This body joins everything on a 220 x 150 mm welding carriage that runs among spatter; 400 a year. From its middle (x, y) and the plate (z), in mm: 10 mm axle ends at y ±76, z 25 run in 30 x 9 bearings with outer faces at x ±50, and the rear axle arrives inside a 40-wide gearbox, bolted up to z 52 round a 35 mm bearing at (4, 52). A magnet pulling 380 N hangs on 8 mm posts at (4, 12) and (4, -41) and rises to z 52; its lever's bearing bolts up at (-50.5, 8), M4 on 24 x 22 with two 4 mm dowels 24 apart in x, and the lever passes upwards. The top, z 60, takes a motor (M4: -18, 46; 26, 74), control box (M5: ±57, 56 and 88), torch post (M6: -24 and 4, -85), two cable glands (M8: -30, 45 and 60) and a 13 mm way to the gearbox's filler plug (4, 88). The chain tensioner (M6: 33.5, 0) stands at z 56, in the room kept for the torch: x 25 to 75, y -52 to 34. Two cable clips hang under the deck (M4: -27.5, -32 and 14). Guide blocks (M4, 30 x 24 round x 43, z 36) go on both ends; a bottom cover at z 6, side heat shield and two edge switches complete it.

The body is a deck with walls hanging from it, full of bosses and pockets. Sand-cast A356 gives that shape without cutting it from a 4.8 kg billet, and 400 a year doesn't pay for a die. Walls have 1 degree of draft outside and 1.5 inside.

The deck is 9.6 mm thick inside the walls and 8 over the wheels. It is milled to 8 where the gearbox, lever bearing and raised magnet need a flat ceiling at z 52. Under the torch its top is milled 4 mm lower, which leaves 5.6 inside the wall, all of it thread for the chain tensioner, and 4 outside. The end walls are 7 mm at the rim, and carry the guide blocks' threads.

The rear axle comes already built into its gearbox, so it can't be threaded in from the side. Slots 11 mm wide, open below, let its 10 mm ends rise to z 25. The 30 mm bearings then slide in from outside and close round it. Bearing bores, the 35 mm seat for the gearbox's spigot and the dowel holes are machined, since a casting can't hold those fits. A slot in the deck leaves the lever 3 degrees free past each end of its swing.

CAD program (build123d, mm):

```python
"""Chassis."""

import functools
import math
from build123d import *

FOIL = 0.91
SHEET = 1.52
STRIP = 3.04
PLATE_2 = 6.35
PLATE_3 = 9.53
PITCH = {3: 0.5, 4: 0.7, 5: 0.8, 6: 1.0, 8: 1.25, 10: 1.5}  # ISO metric coarse
TAP_DRILL = {3: 2.5, 4: 3.3, 5: 4.2, 6: 5.0, 8: 6.8}
CLEAR = {3: 3.4, 4: 4.5, 5: 5.5, 6: 6.6, 8: 9.0}
LEAD_IN = 0.5
END_PLAY = 0.1
FLOOR_THREAD = 6.5
TAB_THREAD = 8
SHIELD_THREAD = 8
DOWEL_GRIP = 0.02  # a hole for a pressed ISO 2338 dowel is reamed so much under
LENGTH, WIDTH, DECK_Z, DECK_T, DECK_R = 220, 150, 60, 8, 5
RIM_Z, CEILING_Z, SEAT_Z = 6, 50.4, DECK_Z - DECK_T  # underside
BODY_X, ROOM_X, END_WALL = 52.4, 42, 7  # half widths outside and inside
BAY_Y, BAY_WALL = 49.3, 6  # bay between the left wheels that holds the handle's pivot
DRAFT_OUT, DRAFT_IN, CAST_R, COVE_R = 1, 1.5, 3, 2
WELL_X, WELL_Y, WELL_DEPTH = 25, (-52, 34), 4  # lowered deck under the torch
POCKET_R = 6
SLOT_R = 3.3
FLOOR_SCREWS = [(x, y) for x in (-46.3, 46.3) for y in (-98, 98)] + [(46.3, 0), (-71.5, 0)]
GLAND_Y = (45, 60)
GLAND_M = 8
LEAD_X = -37
LEAD_CLIPS = (-32, 14)
P_CLIP_HX = 9.5
SHIELD_SCREW_Y = 75
SHIELD_SCREW_Z = 56
CHAIN_PITCH = 6.35
CHAIN_SPAN = 24
WHEELBASE = 152
SHOE_X = 33.5
WHEEL_D = 50
AXLE_Y, AXLE_Z = WHEELBASE / 2, WHEEL_D / 2
AXLE_SLOT = 11
AXLE_BEARING = (10, 30, 9)
BEARING_X = 50
RETAINER_X = BEARING_X + END_PLAY
RETAINER_SCREW = (16.4, 11.5)
RETAINER_SEAT = (23, 44)
MODULE = 1.5
WORM_D = 18
WHEEL_TEETH = 20
HELIX = math.degrees(math.asin(MODULE / WORM_D))  # 4.8 degrees: it holds the carriage at rest
GEAR_D = WHEEL_TEETH * MODULE / math.cos(math.radians(HELIX))
CENTRES = (GEAR_D + WORM_D) / 2
WORM_X, WORM_Y = 4, AXLE_Y - CENTRES
TOP_BEARING, TOP_BEARING_Z = (15, 35, 11), 18  # 6202, from the mesh: it takes the thrust both ways, 865 N at most of the 1850 N that it bears
GEARBOX_W = 40
GEARBOX_REAR = 19.5
CIRCLIP_ROOM = 26
GEARBOX_SCREWS, GEARBOX_SINK = [(-16, -16), (16, -16), (-12, 34), (12, 34)], (8, 4.3)
FILLER_Y = 36
FILLER_ROOM = 13
MOTOR_OFFSET = 8
MOTOR_FOOT = (22, 14)
SENSOR = (20, 32, 8)
SENSOR_X = -30
SENSOR_Y = 85
SENSOR_FACE_Z = RIM_Z - FOIL  # flush with the bottom cover: 5.1 above the plate, of 6.5 that the switch is sure of
TAB_Z, TAB_SCREW, TAB_BOSS, TAB_STOCK = SENSOR_FACE_Z + SENSOR[2] + STRIP, (5, 10.5), (-21, 92), 1.5
LEAN = 18.6
BAR_W = 20
LEVER_Y = 26
PIVOT_X = -50.5
PIVOT_Z = 40
OVERRUN = 3  # degrees of free room past each end of the swing: twice what the buffers give under a dropped handle
DECK_SLOT, SLOT_RELIEF = 8, 4
HOLDER_W = 32
HOLDER_L = 33.5
HOLDER_SCREW = (12, 11)
HOLDER_DOWEL = (4, 14)
SHAFT_L = HOLDER_L + 2.2  # between upright and crank
HOLDER_Y = LEVER_Y - SHAFT_L / 2
CRANK_L = 54
CRANK_DROP = 10.5
MAGNET_X, MAGNET_Y, MAGNET_Z = 4, LEVER_Y - SHAFT_L - PLATE_3 / 2, 7.5
MAGNET = (40, 20, 10)
YOKE_POCKET = 1.5
YOKE_TOP = MAGNET_Z + MAGNET[2] - YOKE_POCKET + PLATE_2
CARRIER = (24, 90, 14)
POST_Y = 26.5
POST_D = 8
POST_SEAT = 2
MAGNET_LIFT = SEAT_Z - YOKE_TOP - CARRIER[2]  # the lifted carrier stops against the milled ceiling
CRANK_ANGLE = -math.degrees(math.asin(CRANK_DROP / CRANK_L))
SWING = math.degrees(math.asin((MAGNET_LIFT - CRANK_DROP) / CRANK_L)) - CRANK_ANGLE
BOX_Y = 36
BOX_D = LENGTH / 2 - SHEET - BOX_Y
FOOT_RAIL = (23, 16.5, 16)
BOX_MID_Y, RAIL_X = BOX_Y + BOX_D / 2, WIDTH / 2 - SHEET
POST_AT = (-14, -LENGTH / 2)
CLAMP_SCREWS = [(-10, 25), (18, 25)]
GUIDE_Z = 36
GUIDE_X = 43
GUIDE_SCREW = (15, 12)
UP, DOWN = (Align.CENTER, Align.CENTER, Align.MIN), (Align.CENTER, Align.CENTER, Align.MAX)
X, Y, Z = Vector(1, 0, 0), Vector(0, 1, 0), Vector(0, 0, 1)


def cos(degrees):
    return math.cos(math.radians(degrees))


def tan(degrees):
    return math.tan(math.radians(degrees))


def at(origin, z=Z, x=None):
    """The place whose z axis points along z."""
    return Plane(origin, x_dir=x, z_dir=z).location


def corners(x, y):
    return [(i * x, j * y) for i in (-1, 1) for j in (-1, 1)]


def bore(d, depth):
    Cylinder(d / 2, depth, align=DOWN, mode=Mode.SUBTRACT)


def drilled(d, depth):
    """A blind hole that ends in the point of a 118 degree drill."""
    bore(d, depth)
    with Locations((0, 0, -depth)):
        Cone(0, d / 2, d / 2 / tan(59), align=DOWN, mode=Mode.SUBTRACT)


def drill_depth(m, thread):
    return thread + 2.5 * PITCH[m]


def tapped(m, thread):
    drilled(TAP_DRILL[m], drill_depth(m, thread))
    bore(m, thread)


def rod(d, z0, z1, mode=Mode.ADD):
    with Locations((0, 0, min(z0, z1))):
        Cylinder(d / 2, abs(z1 - z0), align=UP, mode=mode)


def block(x, y, z, mode=Mode.ADD):
    with Locations((sum(x) / 2, sum(y) / 2, sum(z) / 2)):
        Box(abs(x[1] - x[0]), abs(y[1] - y[0]), abs(z[1] - z[0]), mode=mode)


def patch(x, y, r=0, mode=Mode.ADD):
    with Locations((sum(x) / 2, sum(y) / 2)):
        if r:
            RectangleRounded(abs(x[1] - x[0]), abs(y[1] - y[0]), r, mode=mode)
        else:
            Rectangle(abs(x[1] - x[0]), abs(y[1] - y[0]), mode=mode)


def lead_in(d, size=LEAD_IN):
    """The chamfer at the mouth of a bore."""
    Cone(d / 2, d / 2 + size, size, align=DOWN, mode=Mode.SUBTRACT)


AXLES = (-AXLE_Y, AXLE_Y)
DECK_SLOT_X = tuple(PIVOT_X + (DECK_Z - PIVOT_Z) * tan(lean) + side * BAR_W / 2 / cos(lean)
                    for side, lean in ((-1, LEAN - SWING - OVERRUN), (1, LEAN + OVERRUN)))  # the upright never meets its ends
DECK_SLOT_Y = tuple(LEVER_Y + PLATE_2 / 2 + side * DECK_SLOT / 2 for side in (-1, 1))
SLOT_CORNERS = [(x, y) for x in DECK_SLOT_X for y in DECK_SLOT_Y]
SEATS = [((WORM_X - GEARBOX_W / 2 - 1.5, WORM_X + GEARBOX_W / 2 + 1.5), (WORM_Y - GEARBOX_W / 2 - 4, AXLE_Y + GEARBOX_REAR + 4)),
         ((PIVOT_X - HOLDER_W / 2 - 1, PIVOT_X + HOLDER_W / 2 + 1), (HOLDER_Y - HOLDER_L / 2 - 20, DECK_SLOT_Y[1] + 4)),
         ((4 - ROOM_X, MAGNET_X + CARRIER[0] / 2 + 3), (MAGNET_Y - CARRIER[1] / 2 - 3, MAGNET_Y + CARRIER[1] / 2 + 7))]
TAB_SEATS = [((SENSOR_X - SENSOR[0] / 2 - 1, TAB_BOSS[0] + 5), (way * (TAB_BOSS[1] - 5), way * (SENSOR_Y + SENSOR[1] / 2))) for way in (-1, 1)]
WELL = ((WELL_X, WIDTH / 2 + POCKET_R + 1), WELL_Y)
GEARBOX_HOLES = [(WORM_X + x, WORM_Y + y) for x, y in GEARBOX_SCREWS]
HOLDER_HOLES = [(PIVOT_X + x, HOLDER_Y + y) for x, y in corners(*HOLDER_SCREW)]
HOLDER_DOWELS = [(side * HOLDER_SCREW[0], 0) for side in (-1, 1)]
DOWEL_HOLES = [(PIVOT_X + x, HOLDER_Y + y) for x, y in HOLDER_DOWELS]
POST_HOLES = [(MAGNET_X, MAGNET_Y + side * POST_Y) for side in (-1, 1)]
MOTOR_FEET = [(side * MOTOR_FOOT[0], MOTOR_OFFSET + side * MOTOR_FOOT[1]) for side in (-1, 1)]
MOTOR_HOLES = [(WORM_X + x, WORM_Y + y) for x, y in MOTOR_FEET]
BOX_HOLES = [(x, BOX_MID_Y + y) for x, y in corners(RAIL_X - FOOT_RAIL[1], FOOT_RAIL[2])]
CLAMP_HOLES = [(POST_AT[0] + x, POST_AT[1] + y) for x, y in CLAMP_SCREWS]
CLIP_HOLES = [(LEAD_X + P_CLIP_HX, y) for y in LEAD_CLIPS]
GLANDS = [(SENSOR_X, y) for y in GLAND_Y]
TAB_HOLES = [(SENSOR_X + side * TAB_SCREW[0], way * (SENSOR_Y + TAB_SCREW[1])) for way in (-1, 1) for side in (-1, 1)]
CHAIN_SLACK = CHAIN_SPAN * CHAIN_PITCH - WHEELBASE  # of each run
SHOE_AT, FILLER_AT = (SHOE_X, CHAIN_SLACK / 2), (WORM_X, WORM_Y + FILLER_Y)
GUIDE_HOLES = [(GUIDE_X + x, GUIDE_Z + z) for x, z in corners(*GUIDE_SCREW)]
RETAINER_HOLES = [(side * RETAINER_SCREW[0], side * RETAINER_SCREW[1]) for side in (-1, 1)]
BEARING_SEATS = [at((side * RETAINER_X, y, AXLE_Z), side * X, side * Y) for y in AXLES for side in (-1, 1)]
RETAINER_TURN = -2 * math.degrees(math.atan2(RETAINER_SCREW[1], RETAINER_SCREW[0]))
RETAINERS = [seat * Rot(0, 0, RETAINER_TURN * (seat.position.X * seat.position.Y > 0)) for seat in BEARING_SEATS]  # the outer screw is the lower one


def retainer_seat():
    with BuildSketch(mode=Mode.PRIVATE) as seat:
        patch((-RETAINER_SEAT[0], RETAINER_SEAT[0]), (-AXLE_Z - POCKET_R, RETAINER_SEAT[1] - AXLE_Z), POCKET_R)
    return seat.sketch


def deck_outline():
    with BuildSketch(mode=Mode.PRIVATE) as plan:
        Rectangle(WIDTH, LENGTH)
        fillet(plan.vertices().group_by(Axis.X)[0], DECK_R)
        fillet(plan.vertices().group_by(Axis.X)[-1], 1.5)
    return plan.sketch


def chassis_casting(stock):
    """The body with its draft. Its top and rim stand out by stock, and its ends and long edges by about 1 more at the deck, to be machined."""
    end, side, top, low = LENGTH / 2 + stock + 1, WIDTH / 2 + stock + 1, DECK_Z + stock, RIM_Z - stock
    room_y, spread = LENGTH / 2 - END_WALL, stock * tan(DRAFT_IN)
    with BuildPart() as room:
        with BuildSketch(Plane.XY.offset(low)) as plan:
            patch((-ROOM_X - spread, ROOM_X + spread), (-room_y - spread, room_y + spread))
            patch((BAY_WALL - WIDTH / 2 - spread, 0), (BAY_WALL - BAY_Y - spread + 0.8, BAY_Y - BAY_WALL + spread - 0.8))
            fillet(plan.vertices(), 5)
        extrude(amount=CEILING_Z - low, taper=DRAFT_IN)
        fillet(room.edges().group_by(Axis.Z)[-1], CAST_R)
    with BuildPart() as casting:
        with BuildSketch(Plane.XY.offset(SEAT_Z)) as plan:
            patch((-BODY_X, BODY_X), (-end, end))
            patch((-side, 0), (-BAY_Y, BAY_Y))
            for way in (-1, 1):  # the end walls run on past the torch-side wheels
                patch((0, side), (way * (room_y - 0.8), way * end))
            fillet([v for v in plan.vertices() if abs(v.Y) < end - 1 and abs(v.X) < side - 1], CAST_R)
        extrude(amount=SEAT_Z - low, dir=-Z, taper=DRAFT_OUT)
        with BuildSketch(Plane.XY.offset(SEAT_Z)):
            Rectangle(2 * side, 2 * end)
        extrude(amount=top - SEAT_Z, taper=-DRAFT_OUT)
        under_deck = casting.edges().filter_by_position(Axis.Z, SEAT_Z - 0.01, SEAT_Z + 0.01)
        fillet([e for e in under_deck if abs(e.center().X) < side - 0.5 and abs(e.center().Y) < end - 0.5], COVE_R)
        add(room.part, mode=Mode.SUBTRACT)
        with BuildSketch(Plane.XY.offset(TAB_Z - TAB_STOCK)):  # bosses for the edge switches
            for way in (-1, 1):
                patch((-ROOM_X - 5, TAB_BOSS[0]), (way * TAB_BOSS[1], way * (room_y + 4)), CAST_R)
        extrude(amount=SEAT_Z - TAB_Z + TAB_STOCK, taper=-DRAFT_IN)
        fillet(casting.edges(Select.NEW), COVE_R)
    return casting.part


@functools.cache
def make_chassis():
    with BuildPart() as chassis:
        add(chassis_casting(0))
        extrude(deck_outline(), amount=DECK_Z, dir=Z, mode=Mode.INTERSECT)
        with BuildSketch(Plane.XY.offset(DECK_Z)):
            patch(*WELL, POCKET_R)
        extrude(amount=-WELL_DEPTH, mode=Mode.SUBTRACT)
        with BuildSketch(Plane.XY.offset(SEAT_Z)):  # seats for the gearbox and the lever holder, and room for the lifted magnet
            for x, y in SEATS:
                patch(x, y, POCKET_R)
        extrude(amount=RIM_Z - SEAT_Z, mode=Mode.SUBTRACT)
        with BuildSketch(Plane.XY.offset(TAB_Z)):
            for x, y in TAB_SEATS:
                patch(x, y, SLOT_R)
        extrude(amount=RIM_Z - TAB_Z, mode=Mode.SUBTRACT)
        with BuildSketch(Plane.XY.offset(DECK_Z)):
            patch(DECK_SLOT_X, DECK_SLOT_Y)
            with Locations(*SLOT_CORNERS):
                Circle(SLOT_RELIEF / 2)
        extrude(amount=CEILING_Z - DECK_Z - 1, mode=Mode.SUBTRACT)
        with BuildSketch(*BEARING_SEATS):
            add(retainer_seat())
        extrude(amount=BODY_X - RETAINER_X, mode=Mode.SUBTRACT)
        with Locations(*BEARING_SEATS):
            bore(AXLE_BEARING[1], AXLE_BEARING[2] + 2)  # H7 for 6200 bearings
            lead_in(AXLE_BEARING[1])
        block((-BODY_X, BODY_X), (AXLE_Y - AXLE_SLOT / 2, AXLE_Y + AXLE_SLOT / 2), (RIM_Z, AXLE_Z), Mode.SUBTRACT)  # the rear axle drops in with its gearbox
        with Locations(*RETAINERS):
            with Locations(*RETAINER_HOLES):
                bore(3, AXLE_BEARING[2] + 1)
        with Locations((0, 0, DECK_Z)):
            with Locations(*GEARBOX_HOLES, *HOLDER_HOLES, *POST_HOLES):
                bore(CLEAR[4], DECK_T + 2)
            with Locations(*GEARBOX_HOLES):
                bore(*GEARBOX_SINK)
            with Locations(*MOTOR_HOLES, *CLIP_HOLES):
                bore(4, DECK_T + 2)
            with Locations(*BOX_HOLES):
                bore(5, DECK_T + 2)
            with Locations(*CLAMP_HOLES, SHOE_AT):
                bore(6, DECK_T + 2)
            with Locations((WORM_X, WORM_Y)):
                bore(CIRCLIP_ROOM, DECK_T + 2)
            with Locations(FILLER_AT):
                bore(FILLER_ROOM, DECK_T + 2)
            with Locations(*GLANDS):
                bore(GLAND_M, DECK_T + 2)
            with Locations(*DOWEL_HOLES):
                bore(HOLDER_DOWEL[0] - DOWEL_GRIP, DECK_T + 2)
        with Locations((WORM_X, WORM_Y, AXLE_Z + TOP_BEARING_Z)):  # the worm's upper bearing is the gearbox's spigot
            rod(TOP_BEARING[1], 0, TOP_BEARING[2] + END_PLAY, Mode.SUBTRACT)
        with Locations(at((WORM_X, WORM_Y, SEAT_Z), -Z)):
            lead_in(TOP_BEARING[1])
        with Locations(*POST_HOLES):
            rod(POST_D, SEAT_Z - 1, SEAT_Z + POST_SEAT, Mode.SUBTRACT)
        with Locations(*[at((x, y, RIM_Z), -Z) for x, y in FLOOR_SCREWS]):
            tapped(3, FLOOR_THREAD)
        with Locations(*[at((x, y, TAB_Z), -Z) for x, y in TAB_HOLES]):
            tapped(3, TAB_THREAD)
        with Locations(*[at((WIDTH / 2, way * SHIELD_SCREW_Y, SHIELD_SCREW_Z), X) for way in (-1, 1)]):
            tapped(4, SHIELD_THREAD)
        with Locations(*[at((x, way * LENGTH / 2, z), way * Y) for x, z in GUIDE_HOLES for way in (-1, 1)]):
            bore(4, END_WALL + 3)
    return chassis.part


result = make_chassis()
```
